This piece presses the end of a toothed belt onto a grooved plate, and in two of its three places a jack screw pulls on it to tension the belt. The belt is 20 mm wide and 2.3 mm thick above the plate's face, and pulls with up to 1,410 N. From the belt's entry, the plate has M4 threads at 8 and 32 mm, 14 mm to either side of the middle. The M5 jack screw comes from the other end, along the middle and 7 mm above the plate; its tip starts 32 mm from the entry at the traverse belt and 31 mm at the lift belt, and the clamp is drawn up to 12 mm toward it. Each robot has three, so 900 a year.

The load is a squeeze across the belt and a pull along it, and a plain block of 6061-T6 does both: flat bar sawn to 40 mm, 36 wide and 10 thick, then drilled and tapped.

Four 4.5 mm holes match the plate's threads. At 14 mm from the middle they clear the edges of the 20 mm belt. The block sits 2 mm above the plate, so the belt is squeezed by 0.3 mm and its teeth stay in their grooves.

The jack's thread lies at half thickness, 7 mm above the plate. At the traverse belt the screw starts 8 mm inside the block and ends 20 mm inside after the full take-up, so the thread is 22 mm deep; at the lift belt it starts 9 mm inside and ends less deep. It runs between the two rows of clamping holes.

The model, in CadQuery:

```python
"""Belt clamp."""

import cadquery as cq

PITCH = {3: 0.5, 4: 0.7, 5: 0.8, 6: 1, 8: 1.25, 10: 1.5, 12: 1.75}
CLEAR = {3: 3.4, 4: 4.5, 5: 5.5, 6: 6.6, 8: 9, 10: 11, 16: 17.5}
BELT_T = 2
ANCHOR_W = 36
CLAMP_L = 40
CLAMP_T = 10
CLAMP_SCREWS = [(8, -14), (8, 14), (32, -14), (32, 14)]
JACK_TAP = 22

clamp = (
    cq.Workplane("XY", origin=(0, 0, BELT_T))
    .box(CLAMP_L, ANCHOR_W, CLAMP_T, centered=(False, True, False))
    .faces(">Z")
    .workplane(origin=(0, 0, 0))
    .pushPoints(CLAMP_SCREWS)
    .hole(CLEAR[4])
)

# Threads from the face, with the tap drill's run beyond.
clamp = (
    clamp.faces(">X")
    .workplane(centerOption="CenterOfBoundBox")
    .hole(5 - PITCH[5], JACK_TAP + 3 * PITCH[5])
    .faces(">X")
    .workplane(centerOption="CenterOfBoundBox")
    .hole(5, JACK_TAP)
)

result = clamp
```
